- Closes the open end of a robot's traverse beam, hides the sawn edge and keeps dirt out.
- The beam is a steel tube, 200 mm wide and 110 mm high, with an 8 mm wall and outer corners of 10 mm radius.
- On top of the tube, guide rails begin at least 14 mm from its end, centred 65 mm either side of the middle. Nothing may touch them.
- The rails lie in two seats, 26 mm wide and 2 mm deep, milled into the tube's top right to its ends. One lies 52 to 78 mm from the middle, the other 53.5 to 79.5 mm on the other side.
- No load except knocks from people and from crates passing at head height.
- Has to come off with hand tools, from outside.
- Indoors, white like the rest of the robot.
- 1,200 a year.

A cap without load, at 1,200 a year, suits an ABS moulding coloured through, which needs no paint. The wall is 3 mm all round.

The skirt laps 12 mm over the tube, so it covers the sawn edge and still stops at least 2 mm short of the rails. The cap pulls straight off along the beam, and the mould opens the same way. Its top has 1° of draft, its underside 3° and its sides 8°, all narrowing toward the closed end.

Edges have a 12 mm radius because people pass at that height. The end face leans outward at the top by about 12°.

Two M4 screws, 70 mm apart, go down through the skirt into the tube's top. Its 8 mm wall is thick enough to tap, so no nuts are needed inside. The screws sit 6 mm from the tube's end, in the middle of the lap.

The cap alone would not keep dirt out: each rail seat leaves an opening 26 mm wide and 2 mm high under the skirt, straight into the tube. So a block of soft foam, 190 x 100 x 25 mm, is pushed into the tube's mouth, which is 184 x 94 mm, before the cap goes on. It is larger than the mouth, so it stays there without glue.

The cap has to go on every tube. Tubes of this size are sold to about ±0.8%, so one may be 110.9 mm high and 201.6 mm wide before it is painted. A cap that fitted the nominal size closely would be 0.9 mm too low and 1.6 mm too narrow for it, and would jam before its screw holes line up. At the tube's end this one is 111.2 mm high and 202.1 mm wide inside, which leaves 0.3 mm and 0.5 mm for paint.

The screws hold the cap's top down on the tube, so the room in height all lies below. At the end of a nominal tube the gap is 1.2 mm below and 1.1 mm at each side; the foam stops dirt that comes in there too.

CAD program (FreeCAD, mm):

```python
"""Beam cap. A block of soft foam in the tube's mouth, 190 x 100 x 25, keeps dirt out of the tube."""

import math
import FreeCAD as App
import Part
from FreeCAD import Vector


def grid(us, vs):
    return [(u, v) for u in us for v in vs]


CLEAR = {3: 3.4, 4: 4.5, 5: 5.5, 6: 6.6, 8: 9, 10: 11}  # ISO 273, medium
BEAM_W = 200
BEAM_H = 110
CAP_L, CAP_LAP, CAP_R, CAP_RAKE, CAP_SCREWS, CAP_SCREW_IN = 56, 12, 12, 24, (-35, 35), 6
CAP_ROOM = (1.1, 1.2)  # at each side, and below: a tube may be 0.8% over size, and is painted
SHELL, DRAFT = 3, 1  # moulded covers


def clearance(spots, size, start, end):
    """Clearance holes for screws, along z from start to end."""
    return [Part.makeCylinder(CLEAR[size] / 2, end - start, Vector(x, y, start)) for x, y in spots]


def beyond(spot, normal):
    """A large block on the outer side of a plane."""
    block = Part.makeBox(3000, 3000, 3000, Vector(-1500, -1500, 0))
    block.Placement = App.Placement(spot, App.Rotation(Vector(0, 0, 1), normal))
    return block


def rounded_shell(faces, radius, inset):
    """The convex body inside planes (point, outward normal) with every edge rounded, or the room `inset` inside it."""
    body = Part.makeBox(1500, 1500, 1500, Vector(-750, -750, -750))
    for spot, normal in faces:
        normal = Vector(*normal).normalize()
        body = body.cut(beyond(Vector(*spot) - normal * inset, normal))
    return body.makeFillet(radius - inset, body.Edges)


def slope(degrees):
    return math.tan(math.radians(degrees))


def beam_cap_body(inset):
    """Origin in the middle of the tube's end; the skirt laps over the tube."""
    y, z, end = BEAM_W / 2 + SHELL + CAP_ROOM[0], BEAM_H / 2 + SHELL + 0.02, CAP_L - CAP_LAP  # the top lies on the tube
    faces = [((0, 0, z), (slope(DRAFT), 0, 1)), ((0, 0, -z - CAP_ROOM[1]), (slope(3), 0, -1)),
             ((0, y, 0), (slope(8), 1, 0)), ((0, -y, 0), (slope(8), -1, 0)),
             ((end, 0, z), (BEAM_H, 0, -CAP_RAKE)), ((-CAP_L, 0, 0), (-1, 0, 0))]
    return rounded_shell(faces, CAP_R, inset)


drilled = True

part = beam_cap_body(0).cut(beam_cap_body(SHELL))
part = part.cut(beyond(Vector(-CAP_LAP, 0, 0), Vector(-1, 0, 0)))
if drilled:
    for hole in clearance(grid((-CAP_SCREW_IN,), CAP_SCREWS), 4, 0, BEAM_H):
        part = part.cut(hole)

result = part
Part.show(result)
```
